- Last gear of a small servo; it turns the output shaft up to 60° each way.
- Needed: 2,000 a year.
- Datum: the gear's underside, where its seat on the shaft begins.
- Shaft seat: Ø3.916 with two flats 3.1 apart, 3.7 long.
- Driving pinion: 12 teeth, module 0.3, 20°, shift +0.35, axis 6.0 mm away, teeth from −0.2 to 3.4. The ratio is 28:12.
- A ball bearing starts at height 3.7. Its inner ring is 5.2 across and must be supported from below; its outer ring stands still.
- The case leaves a radius of 4.55 mm. Another wheel turns 0.2 mm below the datum.
- Stall torque 0.73 N m, for seconds; greased.

With 28 teeth the pitch radius is 4.2 mm, so stall puts 0.73/0.0042 = 174 N on the teeth. That load on module 0.3 calls for hard flanks: 16MnCr5, turned, broached, hobbed and case-hardened.

I use all of the pinion's height above the datum, for a face of 3.4 mm. A shift of −0.35 matches the pinion and keeps the 6.0 mm centres. The tips are then 8.79 mm across and clear the case by 0.15 mm.

A hub 5.2 mm across and 0.3 mm high reaches up to the bearing. It supports the inner ring and keeps the teeth clear of the outer one. The hole is 3.9 mm, a press of 0.016 mm on the round parts of the seat, while its two flats take the torque. Its mouth is broken by 0.15 mm at the hub end.

The model, in FreeCAD:

```python
"""Output gear. Origin: its underside. The hub bears on the upper bearing's inner ring."""

import FreeCAD as App
import Part
from FreeCAD import Vector
from math import acos, cos, degrees, pi, radians, sin, sqrt, tan

EDGE_BREAK = 0.15
MODULE, PRESSURE = 0.3, 20


class Gear:
    def __init__(self, teeth, shift, backlash):
        self.teeth = teeth
        self.shift = shift
        self.backlash = backlash

    @property
    def tip(self):
        return MODULE * (self.teeth + 2 + 2 * self.shift)

    @property
    def root(self):
        return MODULE * (self.teeth - 2.5 + 2 * self.shift)


MESHES = ((8, 27, 0.45, 0.01), (9, 28, 0.4, 0.01), (10, 27, 0.4, 0.01), (9, 28, 0.4, 0.005), (12, 28, 0.35, 0.005))
WHEELS = {n: Gear(z, -shift, thin) for n, (_, z, shift, thin) in enumerate(MESHES, 1)}  # 5 is the output gear
FACE = {1: 0.6, 2: 0.7, 3: 1, 4: 2, 5: 3.4}
BEARING_GAP = 0.3
GEAR_SEAT_D = 3.9
GEAR_SEAT_FLATS = 3.1
GEAR_HUB_D = 5.2


def polar(radius, angle):
    return Vector(radius * cos(angle), radius * sin(angle), 0)


def flank(gear, tip, root):
    """Radius and half angle of a tooth, from its root to its tip."""
    alpha = radians(PRESSURE)
    pitch_r = MODULE * gear.teeth / 2
    base_r = pitch_r * cos(alpha)
    involute = lambda a: tan(a) - a
    half = (MODULE * (pi / 2 + 2 * gear.shift * tan(alpha)) - gear.backlash) / (2 * pitch_r) + involute(alpha)
    low = max(base_r, root / 2)
    radii = [low + (tip / 2 - low) * (k / 4) ** 1.5 for k in range(5)]
    return [(root / 2, half)] * (root / 2 < base_r) + [(r, half - involute(acos(min(1, base_r / r)))) for r in radii]


def flank_edges(points):
    """The edges of one side of a tooth, from its root to its tip."""
    curve = Part.BSplineCurve()
    curve.interpolate(points[-5:])
    if len(points) > 5:
        return [Part.LineSegment(points[0], points[1]).toShape(), curve.toShape()]
    return [curve.toShape()]


def teeth(gear):
    """A spur gear's section, with a tooth on +X."""
    tip, root = gear.tip, gear.root
    side, step = flank(gear, tip, root), 2 * pi / gear.teeth
    rising, falling = ([polar(r, way * a) for r, a in side] for way in (-1, 1))
    top = Part.Arc(rising[-1], Vector(tip / 2, 0, 0), falling[-1]).toShape()
    gap = Part.Arc(falling[0], polar(root / 2, step / 2), polar(root / 2, step - side[0][1])).toShape()
    tooth = flank_edges(rising) + [top] + flank_edges(falling)[::-1] + [gap]
    edges = [
        edge.rotated(Vector(0, 0, 0), Vector(0, 0, 1), degrees(k * step)) for k in range(gear.teeth) for edge in tooth
    ]
    return Part.Face(Part.Wire(edges))


def seat(d, flats):
    """The section of a round hole with two flats, parallel to X."""
    y = flats / 2
    x = sqrt((d / 2) ** 2 - y**2)
    return Part.Face(Part.Wire([
        Part.Arc(Vector(x, -y, 0), Vector(d / 2, 0, 0), Vector(x, y, 0)).toShape(),
        Part.LineSegment(Vector(x, y, 0), Vector(-x, y, 0)).toShape(),
        Part.Arc(Vector(-x, y, 0), Vector(-d / 2, 0, 0), Vector(-x, -y, 0)).toShape(),
        Part.LineSegment(Vector(-x, -y, 0), Vector(x, -y, 0)).toShape(),
    ]))


def mouth(d, size, z):
    """The lead-in of a hole of diameter d that opens upward at height z: a spot drill's cone."""
    depth = d / 2 + size
    return Part.makeCone(0, depth, depth, Vector(0, 0, z - depth))


gear = teeth(WHEELS[5]).extrude(Vector(0, 0, FACE[5]))
gear = gear.fuse(Part.makeCylinder(GEAR_HUB_D / 2, FACE[5] + BEARING_GAP)).removeSplitter()
gear = gear.cut(seat(GEAR_SEAT_D, GEAR_SEAT_FLATS).extrude(Vector(0, 0, FACE[5] + BEARING_GAP)))
gear = gear.cut(mouth(GEAR_SEAT_D, EDGE_BREAK, FACE[5] + BEARING_GAP))

result = gear
Part.show(result)
```
